The stator of a two-phase stepper motor is a stack 26.25 mm high, made of these sheets and one closing sheet.

- Rotor: 10.88 mm across, 50 teeth, air gap 0.06 mm. Its magnet sits at mid-length, so the flux crowds into the middle sheets.
- Two phases in eight coils; each coil has 39 turns of 0.2 mm wire over 0.2 mm of insulation.
- A winding needle of 0.6 mm enters each slot from the bore.
- Outside 20 mm square, corners R2; four M2 screws pass through on a 16 mm square.
- The flux alternates at up to 833 Hz.
- The sheets must hold together as a stack before winding, without glue or welds, and the stack must stay square although strip is slightly wedge-shaped.
- 3.7 million a year.

At 833 Hz thick iron would heat up, and at 3.7 million a year a progressive die is the obvious tool, so the sheet is 0.35 mm electrical steel.

Eight poles stand 45 degrees apart, 6.25 rotor teeth, which gives the quarter-tooth offset between the phases. Each shoe has five teeth. The slot mouth is then 1.28 mm; a sixth tooth would close it to the needle's own 0.6 mm. The gaps between teeth are 0.35 to 0.42 mm wide, about the sheet's thickness, which keeps their punches stout enough.

Stems are 1.9 mm wide for the crowded flux, and the yoke is 1.3 mm at the flats. Eight half-sheared pegs, two by each screw hole, grip the pits of the next sheet with 0.02 mm of interference. A small notch in one edge marks how the sheet lay in the strip. Every second sheet is turned half round, so the wedge evens out.

The part in CadQuery (millimetres):

```python
"""Stator lamination."""

import math
import cadquery as cq

FRAME = 20
CORNER_R = 2
HOLE_PITCH = 16
SCREW_HOLE_D = 2.3
SHEET = 0.35
LOCK_D = 1  # half-sheared interlocks
LOCK_H = 0.2
LOCK_GRIP = 0.02  # the die's button, which sizes the peg, is this much wider than the punch, which sizes the pit
STATOR_LOCK = (8.6, 5.4)  # one on each side of every corner hole
NOTCH_AT = 2.8  # marks a sheet's lie in the strip; every second sheet is stacked turned half round
NOTCH_W = 0.7
NOTCH_DEPTH = 0.2
POLES = 8
POLE_TEETH = 5
ROTOR_TEETH = 50
BORE_D = 11
YOKE_IN = 8.7  # from the axis to the yoke's inner flats
STEM_W = 1.9  # the magnet's flux crowds into the sheets next to it
SHOE_BACK = 6.25  # from the axis, at the stem
SHOE_TIP = (6.1, 1.75)
TOOTH_DEPTH = 0.32
TOOTH_TIP = 2.8  # degrees of arc
TOOTH_ROOT = 3.8
POLE_ANGLE = 360 / POLES
TOOTH_ANGLE = 360 / ROTOR_TEETH
STATOR_LOCKS = [(sx * x, sy * y) for x, y in (STATOR_LOCK, STATOR_LOCK[::-1]) for sx in (1, -1) for sy in (1, -1)]


def tan(degrees):
    return math.tan(math.radians(degrees))


def polar(r, degrees):
    return r * math.cos(math.radians(degrees)), r * math.sin(math.radians(degrees))


def turned(point, degrees):
    c, s = polar(1, degrees)
    return point[0] * c - point[1] * s, point[0] * s + point[1] * c


def across_slot(half):
    """Points on the side of the pole at +x, then their mirror images on the next pole's side."""
    return half + [turned((x, -y), POLE_ANGLE) for x, y in reversed(half)]


def tooth_gap(middle, tip_r, root_r):
    """The four corners of the gap between two teeth."""
    mouth, floor = (TOOTH_ANGLE - TOOTH_TIP) / 2, (TOOTH_ANGLE - TOOTH_ROOT) / 2
    return [polar(tip_r, middle - mouth), polar(root_r, middle - floor), polar(root_r, middle + floor), polar(tip_r, middle + mouth)]


def slot_corners():
    """One winding slot, from the bore between two pole shoes out to the yoke."""
    edge = (POLE_TEETH - 1) / 2 * TOOTH_ANGLE + TOOTH_TIP / 2
    half = [polar(BORE_D / 2 - 0.3, edge), polar(BORE_D / 2, edge), SHOE_TIP, (SHOE_BACK, STEM_W / 2), (YOKE_IN, STEM_W / 2)]
    points = across_slot(half)
    return points[:5] + [(YOKE_IN, YOKE_IN * tan(POLE_ANGLE / 2))] + points[5:]


def notch_corners():
    return [(FRAME / 2, NOTCH_AT - NOTCH_W / 2), (FRAME / 2 - NOTCH_DEPTH, NOTCH_AT - NOTCH_W / 4),
            (FRAME / 2 - NOTCH_DEPTH, NOTCH_AT + NOTCH_W / 4), (FRAME / 2, NOTCH_AT + NOTCH_W / 2)]


def stator_cutouts():
    """The notch, the winding slots and the gaps between the teeth."""
    pole = [slot_corners()]
    for k in range(POLE_TEETH - 1):
        pole.append(tooth_gap((k + 1 - POLE_TEETH / 2) * TOOTH_ANGLE, BORE_D / 2, BORE_D / 2 + TOOTH_DEPTH))
    cutouts = cq.Workplane("XY").polyline(notch_corners()).close()
    for i in range(POLES):
        for corners in pole:
            cutouts = cutouts.polyline([turned(p, i * POLE_ANGLE) for p in corners]).close()
    return cutouts.extrude(SHEET)


locks = cq.Workplane("XY").pushPoints(STATOR_LOCKS)
pits = locks.circle(LOCK_D / 2).extrude(LOCK_H)
pegs = (
    cq.Workplane("XY", origin=(0, 0, SHEET))
    .pushPoints(STATOR_LOCKS)
    .circle((LOCK_D + LOCK_GRIP) / 2)
    .extrude(LOCK_H)
)

sheet = (
    cq.Workplane("XY")
    .rect(FRAME, FRAME)
    .extrude(SHEET)
    .edges("|Z")
    .fillet(CORNER_R)
    .cut(cq.Workplane("XY").circle(BORE_D / 2).extrude(SHEET))
    .cut(cq.Workplane("XY").rarray(HOLE_PITCH, HOLE_PITCH, 2, 2).circle(SCREW_HOLE_D / 2).extrude(SHEET))
    .cut(stator_cutouts())
    .cut(pits)
    .union(pegs)
)

result = sheet
```
